A six-rotor spraying drone has its arms clamped between two plates. This is the lower one. 600 a year.

Datum: machine centre, y aft.
- Six arms, 60° apart from +x. Each clamp has two 7.8 mm pilots on the arm's line, 82 and 130 mm out, and four M5 bolts at the same distances, 25 mm to each side. The bolts come from above and must be tightened with no access below.
- Eight M5 leg screws at x ±95.8, y ±58 and ±86; four M4 at (±76, ±44); three M3 on a 52 mm radius at 30°, 150° and 270°.
- Two 10 mm battery leads drop past at x ±5.8, y 135.
- The shell round it leaves, in each quarter, the room inside (158, 33), (149, 46), (133, 106) and (39, 160).
- At full thrust each arm pulls the plate outward with 2.3 kN; a 3 g landing pushes each leg up with 333 N.
- Damp air with traces of spray. Keep it light.

The arms load this plate in its own plane, so a flat sheet does the job without ribs. If only a strip 60 mm wide carries one arm's 2.3 kN, less 20.8 mm of holes, 2 mm of sheet sees 2,300 / (39.2 x 2) = 29 MPa. 6061-T6 takes that easily and can be anodised against spray. Landings bend it round the leg screws; that needs a drop test.

One routing set-up cuts the outline and every hole. The plate is 300 x 272 mm, with its corners cut to follow the shell and rounded to 4 mm.

The pilots get 8 mm holes, so they place each arm before its bolts go in. The 24 bolt holes are 6.4 mm, for self-clinching M5 nuts: nobody has to hold a nut from below. The rest are plain clearance.

A notch 16 mm deep in the rear edge, 40 mm wide at its bottom, keeps the sheet's edge off the two battery leads.

CAD program (CadQuery, mm):

```python
"""Bottom plate."""

import math
import cadquery as cq

ARMS = range(6)                      # arm 0 points to +x, the others follow anticlockwise
ARM_STEP = 60
ARM_Z = 520                          # the arms' plane over the floor
CLEAR = {3: 3.4, 4: 4.5, 5: 5.5, 6: 6.6}            # ISO 273 clearance holes
CLAMP_MID = 106
CLAMP_PITCH = 48
CLAMP_BOLT = 25
CLAMP_H = 25
CLAMP_AT = (CLAMP_MID - CLAMP_PITCH / 2, CLAMP_MID + CLAMP_PITCH / 2)
PLATE_T, PILOT_HOLE, CLINCH_HOLE = 2, 8, 6.4          # for the clamps' pilots and M5 self-clinching nuts
DECK = CLAMP_H + PLATE_T
BOTTOM_OUTLINE = [(150, 32), (127, 100), (64, 136)]   # one quarter
LEAD_NOTCH = [(24, 136), (20, 120)]                   # one half; it keeps the plates' rear edges off the leads
SHELL_POST = (76, 44)
BOARD_HOLE_R = 52
BOARD_HOLES = (30, 150, 270)
SKID_X = 286
SKID_Z = 20
LEG_Y = 72
LEG_LEAN = 20
LEG_RUN = (ARM_Z - DECK - SKID_Z) / math.cos(math.radians(LEG_LEAN))   # skid axis to bottom plate, along the leg
LEG_TOP_X = SKID_X - LEG_RUN * math.sin(math.radians(LEG_LEAN))
FLANGE_SCREW = (-18, 14)
SIDES = (1, -1)


def polar(r, degrees):
    return r * math.cos(math.radians(degrees)), r * math.sin(math.radians(degrees))


def four(x, y):
    return [(x, y), (-x, y), (-x, -y), (x, -y)]


def quartered(quarter):
    """An outline that is symmetric both ways, from its first quarter."""
    half = quarter + [(-x, y) for x, y in reversed(quarter)]
    return half + [(x, -y) for x, y in reversed(half)]


def on_arms(points):
    turns = [polar(1, k * ARM_STEP) for k in ARMS]
    return [(x * c - y * s, x * s + y * c) for c, s in turns for x, y in points]


def root_bolts():
    return on_arms([(x, side * CLAMP_BOLT) for x in CLAMP_AT for side in SIDES])


def clamp_pilots():
    return on_arms([(x, 0) for x in CLAMP_AT])


def leg_posts():
    return [p for side in SIDES for p in four(LEG_TOP_X + FLANGE_SCREW[0], LEG_Y + side * FLANGE_SCREW[1])]


def board_posts():
    return [polar(BOARD_HOLE_R, a) for a in BOARD_HOLES]


BOTTOM_HOLES = {CLEAR[3]: board_posts(), CLEAR[4]: four(*SHELL_POST), CLEAR[5]: leg_posts(), CLINCH_HOLE: root_bolts(), PILOT_HOLE: clamp_pilots()}


def notched(quarter):
    points = quartered(quarter)
    return points[:len(quarter)] + LEAD_NOTCH + [(-x, y) for x, y in reversed(LEAD_NOTCH)] + points[len(quarter):]


points = notched(BOTTOM_OUTLINE)
thickness = PLATE_T
holes = BOTTOM_HOLES

part = cq.Workplane("XY").polyline(points).close().extrude(thickness).edges("|Z").fillet(4)
for d, places in holes.items():
    part = part.cut(cq.Workplane("XY").pushPoints(places).circle(d / 2).extrude(thickness))

result = part
```
